- One of two equal jaws of folding pliers, crossed on a pin; 60,000 a year.
- Datum: pin axis; z = 0 where the jaws rub; y toward the tips; +z toward the other jaw's hub.
- Pin: 7.42 mm shank, 90 degree countersunk heads 9.2 mm across, flush with the outer faces 7 mm apart.
- Handle barrel: 5.97 mm at (-8.7, -14.25). The handle leaves it along -y, splayed 5 degrees toward -x. In the handle's axes its end face lies 2.8 mm ahead of the barrel, 6.7 to 7.9 mm to the +x side, and pushes with up to 3.7 kN.
- The handle folds 176 degrees. A spring leaf should rest 4.6 mm from the barrel's axis at both ends and be lifted to 5.35 between. In the handle's axes its tip lies 1.2 mm ahead of the barrel.
- Cutter: 2.2 mm thick, from y 9 to 20.4, backed at x = 8.2, with an M2.5 screw at (4.8, 14.8). The two cutters' faces must pass within 0.05 mm and never touch; the pin has 0.02 mm end play.
- Tips reach at least 40 mm and open 25 mm. They see 717 N, the cutter 3.3 kN.

A half-thick hub, a pocket, a heel and a tapered nose in one piece would mean much milling from bar. Investment casting in 420 stainless gives them directly. The jaw is hardened to 50 HRC, then the rubbing face and bores are ground.

The body is 7 mm thick and its nose thins from y = 26 to 2.4 mm at the tip, 44.6 mm from the pin. With 36 degrees of swing the tips open 27.6 mm.

The cutter's seat is ground 0.025 mm above the hub face. Two cutters then pass 0.05 mm apart. But the pin's play lets the jaws tilt about the edge of the hub face, 7.5 mm behind the pin. At the cutters' far end, y = 20.4, the brief's 0.02 mm of play would close 0.02 x 27.9 / 7.5 = 0.074 mm, and they could touch, by 0.024 mm. So the pin's designer is asked to hold its end play to 0.01 mm at most, and the seat is drawn for that: the tilt then closes 0.037 and leaves 0.013, or 0.04 with the play taken up squarely. The pocket wall at x = 8.2 takes the cutting force, so the M2.5 screw only retains.

The tang is a 5.35 mm radius with two flats at 4.6 mm for the leaf, and a heel beside it for the handle's end. The grip has a toothed hollow for round work from y 20.6 to 30, then fine serrations at 1.2 mm pitch.

The part in CadQuery (millimetres):

```python
"""Jaw."""

import cadquery as cq

TOP_STOP = 2.8
BORE = 6.0
TANG_R, TANG_FLAT = 5.35, 4.6  # detent cam on the tang
SPLAY, PLIER_FOLD = 5, 176
JAW_T = 7.0
LEAF_TIP = 1.2
JAW_OPEN, JAW_REACH, NOSE_FROM, NOSE_T = 36, 44.6, 26, 2.4
JAW_TANG = cq.Location((-8.7, -14.25, 0), (0, 0, 1), -SPLAY)
PIN_D = 7.5
PIN_SINK = 9.6
JAW_ROOT, JAW_FLANK = (1.4, 9, 1.6), 1.0  # the flank beside the cutter slopes back from its seat
HUB_CORNER = (-9.3, 7.9, 10)  # passes under the other jaw's cutter
GRIP_TEETH = [(2.4, 20.6), (1.8, 21.2), (2.5, 22), (2.1, 23), (2.8, 24), (2.3, 25), (2.8, 26), (2, 27), (2.3, 28), (1.2, 28.7), (1.2, 29.5), (0, 30)]
SERRATIONS, SERRATION_PITCH, SERRATION_DEPTH = 11, 1.2, 0.25
HUB_PAD, PAD_H, JAW_CHAMFER = (-8, -7.5, 7.2, 17.4), 0.15, 0.35  # the ground face under hub and cutter
SEAT_FROM, SEAT_H = 9.4, 0.025  # each cutter's seat stands above its hub, so that the edges clear each other, even tilted, with up to 0.01 of end play on the pin
POCKET = [(2.4, 18.3, 0.8), (8.2, 18.3, 3)]
CUTTER_AT = (4.8, 14.8)
FLIP = cq.Location((0, 0, 0), (0, 1, 0), 180)


def turn(angle):
    return cq.Location((0, 0, 0), (0, 0, 1), angle)


def spot(place, x, y):
    return (place * cq.Location((x, y, 0))).toTuple()[0][:2]


def outline(corners):
    """Closed polygon; a corner's third number is its radius."""
    points = [c[:2] for c in corners]
    sketch = cq.Sketch().polygon([*points, points[0]])
    for x, y, radius in [c for c in corners if len(c) == 3]:
        sketch = sketch.reset().vertices(cq.selectors.NearestToPointSelector((x, y, 0))).fillet(radius)
    return sketch.reset()


def box(x0, y0, x1, y1):
    return outline([(x0, y0), (x1, y0), (x1, y1), (x0, y1)])


def prism(sketch, bottom, height):
    return cq.Workplane("XY", origin=(0, 0, bottom)).placeSketch(sketch).extrude(height)


def tang(fold):
    """Round end with a flat for the leaf when open, and another when folded."""
    return (
        cq.Workplane("XY", origin=(0, 0, -JAW_T / 2))
        .circle(TANG_R)
        .extrude(JAW_T)
        .polarArray(TANG_FLAT + 1, 0, -fold, 2)
        .rect(2, 2 * TANG_R)
        .cutBlind(JAW_T)
    )


def tang_corners(place, stop, heel_x, fold):
    """From the tip of the heel, through the tang, to the end of its second flat."""
    root = (*spot(place, TANG_FLAT, stop), 0.6 * (stop - LEAF_TIP))  # rounded, clear of the leaf's tip
    folded = place * turn(-fold)
    return [spot(place, heel_x, stop), root, spot(place, TANG_FLAT, 0), spot(folded, TANG_FLAT, 0), spot(folded, TANG_FLAT, -TOP_STOP)]


def jaw_blank():
    """The jaw's outline in full thickness."""
    serrated = [(x, GRIP_TEETH[-1][1] + (k + share) * SERRATION_PITCH) for k in range(SERRATIONS) for x, share in ((0, 0.4), (SERRATION_DEPTH, 0.7), (0, 1))]
    profile = outline([JAW_ROOT, (JAW_ROOT[0], 19.6), *GRIP_TEETH, *serrated, (0, JAW_REACH), (2, JAW_REACH, 0.8), (10.2, 13, 70), (10.2, -6.6, 8), (-0.2, -9.5, 0.5),
                       *tang_corners(JAW_TANG, TOP_STOP, 8.3, PLIER_FOLD), HUB_CORNER])
    return prism(profile, -JAW_T / 2, JAW_T).union(tang(PLIER_FOLD).val().moved(JAW_TANG))


def jaw_body():
    """The jaw without its holes."""
    blank = jaw_blank()
    jaw = blank
    for side in (1, -1):
        jaw = jaw.cut(
            cq.Workplane("YZ")
            .polyline([(NOSE_FROM, side * JAW_T / 2), (JAW_REACH, side * NOSE_T / 2), (JAW_REACH, side * JAW_T / 2)])
            .close()
            .extrude(JAW_REACH, both=True)
        )
    back = jaw.faces().filter(lambda face: face.normalAt().x > 0.9 and face.Center().y > 0 and face.Area() > 5)
    jaw = back.edges("not |Z").chamfer(JAW_CHAMFER)

    flank = outline([(-3, JAW_ROOT[1] + 0.6), (JAW_ROOT[0], JAW_ROOT[1] + 0.1, JAW_ROOT[2]), (JAW_ROOT[0], GRIP_TEETH[1][1]), (-3, GRIP_TEETH[1][1])])
    slope = cq.Solid.extrudeLinear(flank.faces().val(), cq.Vector(JAW_FLANK, 0, -JAW_T / 2))
    jaw = jaw.cut(slope.moved(cq.Location((0, 0, -PAD_H))))

    # cutter pocket, and room for the other hub as far as the open stop
    pocket = outline([(-2, 20.6), (2.4, 20.6), *POCKET, (8.2, 4), (12, 4), (12, -11), (0, -10.5), (-6, -9.3, 6), (-11.4, -5.3, 0.9), (-13, -7.6), (-15, -7.6), (-15, 10)])
    other_hub = outline([(0, 0), spot(FLIP * JAW_TANG * turn(-PLIER_FOLD), TANG_FLAT, -TOP_STOP), (-HUB_CORNER[0], *HUB_CORNER[1:]), (0, 8.8)])
    jaw = jaw.cut(prism(pocket, -PAD_H, JAW_T))
    jaw = jaw.cut(prism(other_hub, -PAD_H, JAW_T).rotate((0, 0, 0), (0, 0, 1), JAW_OPEN))

    jaw = jaw.union(blank.intersect(prism(box(*HUB_PAD), -PAD_H, PAD_H + SEAT_H)))
    return jaw.cut(prism(box(*HUB_PAD[:3], SEAT_FROM), 0, SEAT_H))


underside = cq.Plane(origin=(0, 0, -JAW_T / 2), xDir=(1, 0, 0), normal=(0, 0, -1))

result = (
    jaw_body()
    .copyWorkplane(cq.Workplane(underside))
    .cskHole(PIN_D, PIN_SINK, 90)
    .copyWorkplane(cq.Workplane("XY", origin=(0, 0, JAW_T / 2)))
    .pushPoints([spot(JAW_TANG, 0, 0)])
    .hole(BORE)
    .pushPoints([CUTTER_AT])
    .hole(2.5)  # M2.5
)
```
